- One of two side plates of a rocker that carries a pair of track rollers.
- Datum: the rocker's pivot.
- A 45 mm tube on the pivot joins both plates.
- Roller axles: 95 ahead and 95 behind, 73 below, each held by an M16 bolt through the plate.
- Rollers are 140 in diameter. The belt's inner face runs 143 below the pivot.
- A fixed rail above has its underside 44.5 over the pivot. The rocker should swing 5° each way and then stop on it.
- Load: up to 14 kN on the rocker, half on each plate.
- Mud, stones and shocks. 200 a year.

The rail sets the top of this plate. Its upper edge is 35 above the pivot and ends in 10 mm corners about 120 out. At 5° a corner meets the rail, so the plate needs no stop welded to it.

It is laser cut from 10 mm S355. Each roller puts 3.5 kN on the plate at 95 mm, or 333 N·m at the pivot. The section there is 80 high less the 45.4 tube hole, with a modulus of about 6,900 mm³, so the stress is 48 MPa. That leaves room for shocks.

The lower edge drops to 99 below the pivot around the axle bolts, 44 above the belt. Between the rollers it rises to 45, which opens a way out for mud. The outline is symmetrical, so one blank serves every position.

The part in CadQuery (millimetres):

```python
"""Bogie plate."""

import cadquery as cq

CLEAR = {3: 3.4, 4: 4.5, 5: 5.5, 6: 6.6, 8: 9, 10: 11, 12: 13.5, 16: 17.5}
BELT_IN = 12
LUG_TOP = 45
ROLLER_D = 140
ROLLER_Z = LUG_TOP + BELT_IN + ROLLER_D / 2
BOGIE_Z = 200
BOGIE_ARM = 95
BOGIE_T = 10
BOGIE_TOP = 35


def both(*half):
    """The corners of an outline that is symmetric about v, from those of one half."""
    return [*half, *((-c[0], *c[1:]) for c in half[::-1] if c[0])]


low = ROLLER_Z - BOGIE_Z
outline = both(
    (BOGIE_ARM + 25, BOGIE_TOP, 10),
    (BOGIE_ARM + 28, low - 26, 25),
    (BOGIE_ARM - 25, low - 26, 20),
    (30, -45, 30),
)

plate = (
    cq.Workplane("YZ")
    .polyline([(u, v) for u, v, radius in outline])
    .close()
    .moveTo(0, 0)
    .circle(45.4 / 2)
    .pushPoints([(-BOGIE_ARM, low), (BOGIE_ARM, low)])
    .circle(CLEAR[16] / 2)
    .extrude(BOGIE_T)
)
for u, v, radius in outline:
    plate = plate.edges(cq.selectors.NearestToPointSelector((BOGIE_T / 2, u, v))).fillet(radius)

result = plate
```
